Rear cross-piece of a crawler's tail; it also anchors the tether. Datum: the wheel axle; y backwards, z up.
- Side plates, inner faces 45 apart, each with M4 screws at (95.5, 1.5) and (95.5, −13).
- Tether axis at z 8. Its 10 dia ferrule runs from y 105.5 to 129.5 and is held from above by a strap with two M3 screws, 18 apart, at y 112. Pull: 300 N.
- The tether's plug, 17.4 dia, ends at y 95.5.
- Two rollers, 20 dia, on an axis at (127.5, −14), fill the width below.
- An 8 mm skid between them has a tongue from z −20 to −16 reaching forward to y 91; it must be kept from turning. Its body starts at y 116.2 and rises to z −3.2.
- Magnets end at y 89.
- At least 0.2 kg, since its weight holds the tail down.
- 100 a year.

Weight is asked for here, so the bar is steel and fills its room: 45 wide, from y 91 to 131 and z −20 to 8. It comes to about 0.26 kg, where aluminium would give a third of that.

The top face lies on the tether's axis, so a half-round saddle takes the lower half of the ferrule and the strap presses it in. Ahead of the saddle a pocket, 22 wide and 11 deep, clears the plug. The pull acts above the M4 side screws, 150 N to a side: each upper one passes on 150 × 21 / 14.5 = 217 N, and each lower one 67 N the other way. On an M4 core of 7.7 mm² 217 N is 28 N/mm², which it bears easily.

Below, a rebate behind y 116 clears the rollers by 1 mm above and 1.5 in front. A slot 8.2 wide and 4 deep takes the skid's tongue and stops it from rising; the rebate's front wall, 0.2 from the skid's body, stops the skid from turning the other way.

The upper side threads' core holes run through into the pocket. It is a slice of flat bar, milled from above and below, drilled in a jig and zinc plated.

CAD program (OpenSCAD, mm):

```openscad
// Tail bar.

$fn = 96;
eps = 0.01;

PITCHES = [[2, 0.4], [2.5, 0.45], [3, 0.5], [4, 0.7]];  // ISO coarse threads
PILOT_BEYOND = 3;  // pitches that a blind hole is drilled past its thread
TAIL_W = 61;
CHEEK_T = 8;
BLOCK_W = TAIL_W - 2 * CHEEK_T;
BAR_START = 91;
BAR_END = 131;
BAR_BOTTOM = -20;
SHELF_Z = -3;
REBATE_Y = 116;
BAR_SCREWS = [[95.5, 1.5], [95.5, -13]];
CHEEK_THREAD = 9.2;
TETHER_Z = 8;
PLUG_ROOM_W = 22;
PLUG_ROOM_R = 4.5;
PLUG_ROOM_WALL = (BLOCK_W - PLUG_ROOM_W) / 2;
SADDLE_START = 106;
FERRULE_D = 10;
STRAP_L = 12;
STRAP_SCREW_X = 9;
STRAP_THREAD = 8.7;
STRAP_Y = SADDLE_START + STRAP_L / 2;
SKID_T = 8;
SKID_PLAY = 0.2;
SKID_SLOT = 4;

function pitch(d) = lookup(d, PITCHES);

// A hole down from the origin.
module drilled(d, depth) {
    translate([0, 0, -depth])
        cylinder(d = d, h = depth + eps);
}

// A blind thread down from the origin, with its pilot.
module tapped(d, depth) {
    drilled(d, depth);
    drilled(d - pitch(d), depth + PILOT_BEYOND * pitch(d));
}

// The mouths of the cheek screws' holes in a piece between the cheeks.
module on_both_sides(places) {
    for (side = [1, -1], p = places)
        translate([side * BLOCK_W / 2, p[0], p[1]])
            rotate([0, side * 90, 0])
                children();
}

module bar() {
    difference() {
        rotate([90, 0, 90])
            linear_extrude(height = BLOCK_W, center = true)
                polygon([
                    [BAR_START, BAR_BOTTOM],
                    [REBATE_Y, BAR_BOTTOM],
                    [REBATE_Y, SHELF_Z],
                    [BAR_END, SHELF_Z],
                    [BAR_END, TETHER_Z],
                    [BAR_START, TETHER_Z]
                ]);

        // plug's room
        translate([0, BAR_START, SHELF_Z])
            linear_extrude(height = TETHER_Z - SHELF_Z + eps)
                offset(r = PLUG_ROOM_R)
                    square([PLUG_ROOM_W - 2 * PLUG_ROOM_R,
                            2 * (SADDLE_START - BAR_START) - 2 * PLUG_ROOM_R], center = true);

        // skid's slot
        translate([-(SKID_T + SKID_PLAY) / 2, BAR_START - eps, BAR_BOTTOM - eps])
            cube([SKID_T + SKID_PLAY, REBATE_Y - BAR_START + 2 * eps, SKID_SLOT + eps]);

        // ferrule's saddle, open to the plug's room
        translate([0, BAR_END, TETHER_Z])
            rotate([-90, 0, 0])
                drilled(FERRULE_D, BAR_END - SADDLE_START + eps);

        // strap screws
        for (x = [-STRAP_SCREW_X, STRAP_SCREW_X])
            translate([x, STRAP_Y, TETHER_Z])
                tapped(3, STRAP_THREAD);

        // cheek screws
        on_both_sides(BAR_SCREWS)
            tapped(4, CHEEK_THREAD);
        on_both_sides([BAR_SCREWS[0]])  // the upper core holes run through into the plug's room
            drilled(4 - pitch(4), PLUG_ROOM_WALL + eps);
    }
}

bar();
```
